A satellite antenna on a drone's deck needs a clear view of the sky over its neighbours, and this bracket lifts it there. The antenna is a 40 g puck, 44 mm across and 14 mm high, stuck down on its flat base; measured from the deck under its centre, other units stand up to 28 mm high, the canopy is at least 65 mm up, and the bracket may reach 70 mm inboard, 30 mm outboard and 50 mm across. The deck is 3 mm aluminium that can be drilled, all fastening is done from above with a nut held below, and 240 are needed a year under a cover outdoors.

The load is next to nothing, so the cheapest stiff shape wins: a Z of 2 mm 5052-H32, laser cut and bent twice. This alloy takes the tight bends without cracking.

The shelf is 36 mm up, 8 mm above the tallest neighbour, and puts the antenna's top at 50 mm, at least 15 mm under the canopy. It is 44 mm wide and 50 mm long, so the whole puck sits on the flat beyond the bend.

The foot runs the other way from the shelf. Its two 4.5 mm holes, 26 mm apart for M4 screws, are therefore open to a driver from above, even with the antenna in place.

The model, in CadQuery:

```python
"""Antenna bracket. Z = 0 is the deck and +Y points outboard; the origin lies under the upright, and the antenna's centre is at Y = 27."""

import cadquery as cq

CLEAR = {3: 3.4, 4: 4.5, 5: 5.5, 6: 6.6, 8: 9}  # ISO 273 medium
BRACKET_T = 2
BRACKET_W = 44
BRACKET_H = 36
BRACKET_FOOT = 24
BRACKET_TOP = 50
BRACKET_SCREWS = ((-13, -14), (13, -14))

Near = cq.selectors.NearestToPointSelector

t = BRACKET_T
zed = [
    (-BRACKET_FOOT, 0),
    (t / 2, 0),
    (t / 2, BRACKET_H - t),
    (BRACKET_TOP, BRACKET_H - t),
    (BRACKET_TOP, BRACKET_H),
    (-t / 2, BRACKET_H),
    (-t / 2, t),
    (-BRACKET_FOOT, t),
]
bracket = cq.Workplane("YZ").polyline(zed).close().extrude(BRACKET_W / 2, both=True)

# bent at an inside radius of one thickness
bracket = (
    bracket
    .edges(Near((0, -t / 2, t)) + Near((0, t / 2, BRACKET_H - t)))
    .fillet(t)
    .edges(Near((0, t / 2, 0)) + Near((0, -t / 2, BRACKET_H)))
    .fillet(2 * t)
)

screws = cq.Workplane("XY").pushPoints(BRACKET_SCREWS).circle(CLEAR[4] / 2).extrude(t)
result = bracket.cut(screws)
```
